A drone's reserve battery is pushed up into a housing from below, onto a connector at the top. This part carries the pack and closes the housing.

Datum: the housing's lower face, z = 0, up positive; y toward the tail.

- Mouth: 143 mm wide, flat front at y 52.5, round tail of radius 71.5 about (0,100).
- Pack: 126 x 50 x 92 mm high, 1.05 kg, centred on (0,81), underside at z 2. Its connector is near (-52,66).
- Latch: a 6 mm pin from the right, along x at y 126, z 28. Its tip stands at x 47 when locked and x 56 when drawn.
- Pack and tray are changed as one unit, by one person, with a gloved hand pulling against the connector's grip.
- Outdoor use, vibration.
- 50 a year, plus spares.

The tray is floor, cradle, latch plate and handle in one, a mix of shapes that sintered PA12 gives without tooling. The floor is 2 mm thick and fills the mouth with 0.3 mm to spare all round.

A cradle 24 mm high with 1.5 mm walls stands round the pack, which is glued in, so both come out as one cartridge.

Behind the pack rises a solid lug, 11 mm thick, with a 6.8 mm hole for the pin. It ends at x 55, so the locked pin reaches 8 mm into it and the drawn pin clears it by 1 mm. The 0.4 mm of play round the pin lets it find the hole.

The handle must not hang below the aircraft, so it is a pocket, 60 x 33 mm and 30 deep, with an 8 mm lip to hook the fingers behind. It lies on the connector's side of the tray, so that the pull tips the pack less to the side.

The gloved hand sets the pocket's size, as a gloved finger needs about 25 mm each way. Behind the lip, two of them have a mouth of 60 x 25 mm, with 27 mm of height above the lip. A pocket of 42 x 23 mm and 18 deep would leave only 15 mm from front to rear and 15 mm of height.

The part in build123d (millimetres):

```python
"""Battery tray. The housing's lower face, z = 0 in the brief, lies at z = -128 here; x and y are the same."""

import math
from build123d import *

PRINT_GAP = 0.3
CANOPY_T = 1.2
BAY_X, BAY_FRONT, BAY_ROUND_Y, BAY_Z, BAY_RIM = 76, 48, 100, -128, 5
LOCK_Y = 126
LOCK_Z = -100
LOCK_D = 6
LOCK_BODY = 20
LOCK_LUG = 11
LOCK_SPARE = 1
LOCK_PLAY = 0.4
BATTERY = (126, 50, 92)
BATTERY_Y = 81
CRADLE_T = 1.5
CRADLE_H = 24
GRIP_AT, GRIP, GRIP_LIP = (-21, 127), (60, 33, 28), 8  # a pocket for two gloved fingers, with a lip to hook behind


def contour(corners, inset=0, height=lambda y: 0):
    """A wire through anticlockwise corners (x, y, radius), drawn in by inset and lifted to height(y)."""
    points = [Vector(x, y) for x, y, _ in corners]
    runs = []
    for k, point in enumerate(points):
        into, out = (point - points[k - 1]).normalized(), (points[(k + 1) % len(points)] - point).normalized()
        turn = math.atan2(into.cross(out).Z, into.dot(out))
        middle = Vector(-(into + out).Y, (into + out).X).normalized()
        corner = point + middle * (inset / math.cos(turn / 2))
        radius = max(corners[k][2] - math.copysign(inset, turn), 0.5) if corners[k][2] else 0
        reach, bulge = radius * abs(math.tan(turn / 2)), math.copysign(radius / math.cos(turn / 2) - radius, turn)
        runs.append([p + Vector(0, 0, height(p.Y)) for p in (corner - into * reach, corner + middle * bulge, corner + out * reach)])
    edges = []
    for k, (start, crown, end) in enumerate(runs):
        edges.append(Edge.make_line(runs[k - 1][2], start))
        if corners[k][2]:
            edges.append(Edge.make_three_point_arc(start, crown, end))
    return Wire(edges)


def outline(corners, inset=0, plane=Plane.XY):
    return plane * Face(contour(corners, inset))


def oblong(x0, y0, x1, y1, radius):
    return [(x1, y0, radius), (x1, y1, radius), (x0, y1, radius), (x0, y0, radius)]


def level(z):
    return Plane.XY.offset(z)


def across(x):
    """The plane square to x, with y to the right and z up."""
    return Plane.YZ.offset(x)


def bay_outline(inset, z):
    """Section of the battery housing: square in front, round behind."""
    r, front = BAY_X - inset, BAY_FRONT + inset
    with BuildSketch() as section:
        with BuildLine():
            FilletPolyline((r, BAY_ROUND_Y), (r, front), (-r, front), (-r, BAY_ROUND_Y), radius=5)
            ThreePointArc((-r, BAY_ROUND_Y), (0, BAY_ROUND_Y + r), (r, BAY_ROUND_Y))
        make_face()
    return level(z) * section.sketch.face()


floor = BAY_Z + 2
with BuildPart() as tray:
    extrude(bay_outline(BAY_RIM - 0.2, BAY_Z), amount=2, dir=(0, 0, 1))
    with BuildSketch(level(floor)):
        with Locations((0, BATTERY_Y)):
            RectangleRounded(*(side + 2 * (PRINT_GAP + CRADLE_T) for side in BATTERY[:2]), 5)
            RectangleRounded(*(side + 2 * PRINT_GAP for side in BATTERY[:2]), 3.5, mode=Mode.SUBTRACT)
    extrude(amount=CRADLE_H)
    with BuildSketch(across(BAY_X - LOCK_BODY - LOCK_SPARE - LOCK_LUG)):
        rear = BATTERY_Y + BATTERY[1] / 2 + 1
        Polygon((rear, floor), (LOCK_Y + 9, floor), (LOCK_Y + 9, LOCK_Z + 5), (LOCK_Y + 5, LOCK_Z + 9), (rear, LOCK_Z + 9), align=None)
        with Locations((LOCK_Y, LOCK_Z)):
            Circle(LOCK_D / 2 + LOCK_PLAY, mode=Mode.SUBTRACT)
    extrude(amount=LOCK_LUG)
    (x, y), (wide, long, deep) = GRIP_AT, GRIP
    pocket = oblong(x - wide / 2, y - long / 2, x + wide / 2, y + long / 2, 5)
    extrude(outline(pocket, -CANOPY_T, level(floor)), amount=deep + CANOPY_T)
    extrude(outline(pocket, 0, level(floor + 1)), amount=deep - 1, mode=Mode.SUBTRACT)
    extrude(outline(oblong(x - wide / 2, y - long / 2 + GRIP_LIP, x + wide / 2, y + long / 2, 5), 0, level(BAY_Z)), amount=deep, mode=Mode.SUBTRACT)

result = tray.part
```
